Design the pipe that carries exhaust gas from a generator's silencer through a bulkhead to the stack. Quantity: 200 a year.

Distances are from the joint with the stack, toward the silencer.

- **0 mm:** face of a welded flange, 12 mm thick with a bore of 140 mm. The stack beyond it is made of 139.7 × 3 mm pipe and elbow and weighs about 12 kg.
- **58 to 62 mm:** a fixed cradle plate, open at the top. Its round seat has a diameter of 141.7 mm and ends 20 mm below the pipe's axis. The pipe rests in it and slides about 7 mm as the silencer warms.
- **113 to 193 mm:** a sleeve of 260 mm bore in the bulkhead, packed with lagging round the pipe.
- **427 to 430 mm:** the silencer's end plate, with a 140 mm hole, to which the pipe is welded. The chamber behind it is 330 mm long, and the pipe may reach into it to help quieten the gas.

The gas is at about 450 °C and leaves acid condensate when it cools.

A straight run with a sliding support asks for a plain round tube. This one is sawn from 139.7 × 3 mm stock, the size of the stack's own pipe, so the gas meets no step at the flange. Its smooth outside slides in the cradle's seat, which is 2 mm larger in diameter.

Ferritic stainless 430 stands the heat and the condensate, and is painted with heat-resisting paint after welding.

The length is 556 mm: 430 mm from the flange's face to the inside of the silencer's end plate, and 126 mm beyond. That stub leaves a ring-shaped pocket round itself, closed at the end plate. Sound travels at about 540 m/s in gas at 450 °C, so the pocket is a quarter of a wavelength deep at 540 / (4 × 0.126) = 1,070 Hz, and it weakens noise near that pitch. More than 200 mm of the chamber stays open in front of the stub.

Both ends are cut square, and no hole is needed.

CAD program (CadQuery, mm):

```python
"""Silencer outlet."""

import cadquery as cq

PIPE_D = 139.7
PIPE_WALL = 3
OUTLET_L = 556

result = (
    cq.Workplane("XY")
    .circle(PIPE_D / 2)
    .circle(PIPE_D / 2 - PIPE_WALL)
    .extrude(OUTLET_L)
)
```
